This housing closes the open front of a lifter's column and presents the instruments to the operator. The column is 126 mm wide. From the middle of its front edge at the top, M6 screw points lie on both side walls, 11 mm back and 22, 123 and 224 mm down. Valves and their manifold behind the housing reach 48 mm forward of that edge. A 42.4 mm handle tube pivots 82 mm forward and 283 mm down, and swings up 54 degrees. The housing carries a vacuum gauge (M40), a switch (M16), a test button (M12), a 32 mm sounder with two screws 52 mm apart, a 22.6 x 32 mm battery case with four M3 screws at 23 x 43 mm, and a 70 x 44 mm circuit board with four at 61 x 35 mm. Expect knocks, splashes and stone dust. The shop tumbles edges on pieces no longer than 150 times their wall; 200 a year.

One blank of 2 mm DC01 makes front, roof, two tapered flanks and two sides, with five 45 degree folds. There are no seams to weld. The housing is 238 mm high, so 1.5 mm sheet would exceed the tumbler's limit of 150 walls; 2 mm passes.

The front stands 80 mm before the column, which leaves depth for the valves and the backs of the instruments. The foot ends 239 mm below the column's top, so the raised handle clears it.

Gauge, switch and button sit one above the other on the front, facing the operator. The sounder is in the sloping roof. The battery case goes through the near side, where it can be changed from outside, and the board hangs on four screws inside the far side. Both sides overlap the column by 21 mm to reach the six screws. Red powder coat protects the steel.

The folds leave slits of 0.4 to 1.1 mm along both edges of the roof, which widen to 3 mm at its front corners and would let in splashes and dust. After coating, and before anything is fitted, both slits, with their wide front ends, are closed from inside with a bead of neutral silicone. The roof's upper end stops 0.2 mm short of the column; once the housing is screwed on, a bead of the same silicone closes this joint from outside. It is cut when the housing comes off, and laid anew afterwards. The near side has no sound hole: the sounder already faces outward through the roof, and an 8 mm hole above the battery would stand open to spray. The foot has to stay open for the hoses, so dust and spray can still rise inside; the board's designer is therefore asked to have the circuit board lacquered, with its sockets masked.

The model, in build123d:

```python
"""Cover. One blank: front, roof, two tapered flanks and two sides.

x runs back, z up, and the near side is at -y. The middle of the column's front edge at the top lies at (-45, 0, 540).
"""

from math import cos, radians, sin, tan
from build123d import *

CLEAR = {3: 3.4, 4: 4.5, 5: 5.5, 6: 6.6, 8: 9, 10: 11}  # ISO 273 holes
COL = 120
COL_W = 126
COL_X = 15
COL_TOP = 540
COL_FRONT = COL_X - COL / 2
COL_SIDE = COL_W / 2
SCREW_X = -34
COVER_SCREW_Z = (316, 417, 518)
CLINCH = {3: (4.2, 6.3, 1.5), 4: (5.4, 7.9, 2)}  # self-clinching nuts: hole, body, height
BOARD = (70, 44, 1.6)
BOARD_AT = (-70, 448)
STANDOFF_L = 8
BOARD_HOLES = [(x, y) for x in (-30.5, 30.5) for y in (-17.5, 17.5)]
COVER_T = 2  # stiff enough to be tumbled
COVER_FRONT, COVER_BACK, COVER_FOOT, COVER_BROW = -125, -24, 301, 460
COVER_NOSE, COVER_TAPER, ROOF_ANGLE = 36, 45, 45
GAUGE_Z, POWER_Z, TEST_Z = 428, 376, 336
GAUGE_M, POWER_M, TEST_M = 40, 16, 12
SOUNDER_AT, SOUNDER_D, SOUNDER_EARS = 80, 32, 26
BATTERY = (-75, 462)
BATTERY_CASE = (22.6, 32, 48.5)
BATTERY_SCREWS = [(x, z) for x in (-11.5, 11.5) for z in (-21.5, 21.5)]
UP = (0, 0, 1)
RIGHT = (1, 0, 0)
NEAR = (0, -1, 0)
FAR = (0, 1, 0)


def at(point, z_dir=UP, x_dir=None):
    return Location(Plane(point, x_dir=x_dir, z_dir=z_dir))


def span(x0, x1, y0, y1):
    """A rectangle by its edges."""
    return Polygon((x0, y0), (x1, y0), (x1, y1), (x0, y1), align=None, mode=Mode.PRIVATE)


def flange(plane, middle, way, width, angle, t):
    """A bend on an edge of the sheet that lies on plane, and the plane of the flange beyond it (x away from the bend)."""
    edge = plane * Location((*middle, 0), (0, 0, way))
    edge = Plane(edge)
    axis = Axis(edge.from_local_coords((0, 0, 2 * t if angle > 0 else -t)), edge.y_dir * (-1 if angle > 0 else 1))
    corners = [(0, -width / 2, 0), (0, width / 2, 0), (0, width / 2, t), (0, -width / 2, t)]
    bend = Solid.revolve(Face(Wire.make_polygon([edge.from_local_coords(c) for c in corners])), abs(angle), axis)
    origin = axis.position + (edge.origin - axis.position).rotate(axis, abs(angle))
    turn = Axis((0, 0, 0), axis.direction)
    return bend, Plane(origin, x_dir=edge.x_dir.rotate(turn, abs(angle)), z_dir=edge.z_dir.rotate(turn, abs(angle)))


def setback(angle, t):
    """From the outside corner of a bend to its start."""
    return 2 * t * tan(radians(angle / 2))


def rod(d, start, way, length):
    """A round feature: a boss when added, a hole when subtracted."""
    return Solid.make_cylinder(d / 2, length, Plane(start, z_dir=way))


CARD = at((BOARD_AT[0], COL_SIDE - STANDOFF_L + BOARD[2], BOARD_AT[1]), NEAR, UP)


def point(place, x=0, y=0, z=0):
    return (place * Pos(x, y, z)).position


t, corner = COVER_T, 90 - COVER_TAPER
half, brow = COVER_NOSE - setback(corner, t), COVER_BROW - setback(ROOF_ANGLE, t)
flank = (COL_SIDE + t - COVER_NOSE) / sin(radians(COVER_TAPER))
depth = flank * cos(radians(COVER_TAPER))
flank -= setback(corner, t) + setback(COVER_TAPER, t)
side_from = COVER_FRONT + depth + setback(COVER_TAPER, t)
knee, top = COVER_BROW + depth - 0.5, COL_TOP - 1
front = Plane((COVER_FRONT, 0, 0), x_dir=FAR, z_dir=RIGHT)
with BuildPart() as cover:
    with BuildSketch(front):
        add(span(-half, half, COVER_FOOT, brow - 2))
        add(span(1.6 - half, half - 1.6, brow - 2, brow))
        for z, d in ((GAUGE_Z, GAUGE_M), (POWER_Z, POWER_M), (TEST_Z, TEST_M)):
            with Locations((0, z)):
                Circle(d / 2 + 0.2, mode=Mode.SUBTRACT)
    extrude(amount=t)
    bend, roof = flange(front, (0, brow), 90, 2 * half - 3.2, ROOF_ANGLE, t)
    add(bend)
    with BuildSketch(roof):
        widest, end = depth / sin(radians(ROOF_ANGLE)) + 0.5, (COL_FRONT - COVER_FRONT) / sin(radians(ROOF_ANGLE)) - 2 * t
        edge = [(0, half - 1.6), (widest, COL_SIDE - 0.4), (end, COL_SIDE - 0.4)]  # the slits beside it are sealed with silicone after coating
        Polygon(*[(x, -y) for x, y in edge], *reversed(edge), align=None)
        with Locations((SOUNDER_AT - setback(ROOF_ANGLE, t), 0)):
            Circle(SOUNDER_D / 2 + 0.2, mode=Mode.SUBTRACT)
            with Locations((0, -SOUNDER_EARS), (0, SOUNDER_EARS)):
                Circle(CLEAR[3] / 2, mode=Mode.SUBTRACT)
    extrude(amount=t)
    with BuildPart():
        middle = (COVER_FOOT + brow - 2) / 2
        bend, taper = flange(front, (half, middle), 0, brow - 2 - COVER_FOOT, corner, t)
        add(bend)
        with BuildSketch(taper):
            Polygon((0, COVER_FOOT - middle), (flank, COVER_FOOT - middle), (flank, knee - middle), (0, COVER_BROW - middle), align=None)
        extrude(amount=t)
        bend, _ = flange(taper, (flank, (COVER_FOOT + knee) / 2 - middle), 0, knee - COVER_FOOT, COVER_TAPER, t)
        add(bend)
        with BuildSketch(Plane.XZ.offset(-COL_SIDE - t)):
            ridge = COVER_FRONT + top - COVER_BROW
            Polygon((side_from, COVER_FOOT), (COVER_BACK, COVER_FOOT), (COVER_BACK, top), (ridge, top), (side_from, knee), align=None)
            with Locations(*[(SCREW_X, z) for z in COVER_SCREW_Z]):
                Circle(CLEAR[6] / 2, mode=Mode.SUBTRACT)
        extrude(amount=t)
        mirror(about=Plane.XZ)
    with BuildSketch(Plane.XZ.offset(COL_SIDE)):
        with Locations(BATTERY):
            RectangleRounded(BATTERY_CASE[0] + 0.4, BATTERY_CASE[1] + 0.4, 0.5)
            with Locations(*BATTERY_SCREWS):
                Circle(CLINCH[3][0] / 2)
    extrude(amount=t, mode=Mode.SUBTRACT)
    for x, y in BOARD_HOLES:
        add(rod(CLEAR[3], point(CARD, x, y), FAR, 2 * STANDOFF_L), mode=Mode.SUBTRACT)

result = cover.part
```
